- A tall sensor pole on a driverless truck is steadied by two sloping braces. This piece ties a brace's lower end to the top of a post.
- Datum: the bolt's axis.
- Brace: it ends in a flat tab, 8 mm thick and 48 mm wide, which reaches 22 mm past its M12 bolt. It rises rearward at 53°, in an upright plane turned 22° from the truck's length.
- Post: a flat steel plate, 90 mm wide, its top 40 mm below the axis.
- Load: 2 kN along the brace, either way. That allows for a ladder against the pole; braking gives far less.
- Indoors, damp. 200 a year.

A brace that only pulls and pushes needs one bolt and a flat face in its own plane. So this is an 8 mm plate, laser cut from S235 and welded upright on the post, turned 22° to lie along the brace. The tab lies flat against it, and nothing has to be bent.

The base is 62 mm long and the top narrower, since the bending grows toward the weld. At 53° the 2 kN splits into 1.6 kN upright and 1.2 kN level. The tab sits 8 mm to one side, which bends the plate sideways with 1.6 kN x 8 mm = 12.8 N·m, or 19 MPa at the base. Lengthwise it is bent by 1.2 kN x 40 mm, less 1.6 kN x 9 mm since the bolt stands 9 mm behind the base's middle: 34 N·m, or 7 MPa. With 3 MPa of direct load that makes 29 MPa at the worst corner, against a yield of 235 MPa. The level share also twists the plate, with about 8 MPa of shear. The bolt bears on the hole with about 21 MPa.

The 40 mm height lets the tab's rounded end clear the post by about 15 mm at its slope. The hole is 13.5 mm for the M12 bolt; that play helps when the pole is set upright. The upper corners are rounded, 16 and 18 mm.

The model, in CadQuery:

```python
"""Post lug."""

import cadquery as cq

CLEAR = {3: 3.4, 4: 4.5, 5: 5.5, 6: 6.6, 8: 9, 10: 11, 12: 13.5, 16: 17.5, 20: 22}  # ISO 273 medium
BRACE_FOOT = (1720, 2010)
TAB_T = 8
POST_TOP = 1960
POST_HEAD_T = 10

low = POST_TOP + POST_HEAD_T - BRACE_FOOT[1]
part = (
    cq.Workplane("XY")
    .polyline([(-22, low), (40, low), (20, 20), (-22, 20)])
    .close()
    .extrude(TAB_T)
    .edges("|Z").edges(">Y").edges(">X")
    .fillet(16)
    .edges("|Z").edges("<X").edges(">Y")
    .fillet(18)
    .faces(">Z")
    .workplane(origin=(0, 0, 0))
    .hole(CLEAR[12])
)

result = part
```
